Two of these per scooter shock absorber, 40,000 a year, hold the ends of the coil spring and let the owner set its preload. Each turns on an M36 x 1.5 male thread and is jammed from behind by a separate lock ring.

Datum is the face toward the spring. On it lies a nylon washer, 3 mm thick, 55 mm across with a 43.4 mm bore. The spring follows, 44 mm inside and 60 mm outside, and must be kept central. The greatest spring force is 3,800 N. With the lower collar at its highest setting, its male thread ends 2.8 mm past the datum, toward the spring.

The owner's hook spanner suits a 55 mm rim. Its tooth is 3 mm thick and 6.5 mm wide at the root, and it must find a grip wherever the collar stops. Road salt and mud reach the part. Cost counts, because the lock rings need the same rim.

Since the lock rings share the rim, one notched 6061 extrusion can serve them all, and no notch needs milling. Each collar is turned and threaded from it, then anodised against salt.

The flange is 55 mm across and 6.5 mm thick, with eight notches 7 mm wide and 3.5 mm deep. They offer a grip every 45 degrees, which is 0.19 mm of preload.

A 43 mm spigot stands 7 mm from the flange. It passes through the 3 mm washer and reaches 4 mm into the spring, with 0.5 mm of play all round. The spigot also lengthens the thread to 13.5 mm. With the lower collar at its highest, 8.8 mm of that is engaged, and the shear is about 3,800 / (π × 36 × 8.8 / 2) = 8 MPa. Both thread mouths are chamfered 0.5 mm for an easy start.

The model, in OpenSCAD:

```openscad
// Collar. Z = 0 is the face toward the lock ring; the datum is at Z = COLLAR_H, and +Z points toward the spring.

$fn = 192;

EDGE = 0.5;  // usual chamfer
RING_M = 36;
RING_D = 55;
NOTCHES = 8;
NOTCH_W = 7;
NOTCH_DEEP = 3.5;
NOTCH_R = 0.5;
COLLAR_H = 6.5;
SPIGOT_D = 43;  // centres the spring
SPIGOT_H = 7;

height = COLLAR_H + SPIGOT_H;
eps = 0.01;

module notches() {
    for (i = [0 : NOTCHES - 1])
        rotate(i * 360 / NOTCHES)
            translate([RING_D / 2, 0, -eps])
                linear_extrude(height + 2 * eps)
                    offset(r = NOTCH_R) offset(delta = -NOTCH_R)
                        square([2 * NOTCH_DEEP, NOTCH_W], center = true);
}

module collar() {
    rotate_extrude()
        polygon([
            [RING_D / 2 - EDGE, 0],
            [RING_D / 2, EDGE],
            [RING_D / 2, COLLAR_H - EDGE],
            [RING_D / 2 - EDGE, COLLAR_H],
            [SPIGOT_D / 2, COLLAR_H],
            // both rims of the spigot, then the lower end of the bore
            [SPIGOT_D / 2, height - EDGE],
            [SPIGOT_D / 2 - EDGE, height],
            [RING_M / 2 + EDGE, height],
            [RING_M / 2, height - EDGE],
            [RING_M / 2, EDGE],
            [RING_M / 2 + EDGE, 0],
        ]);
}

difference() {
    collar();
    notches();
}
```
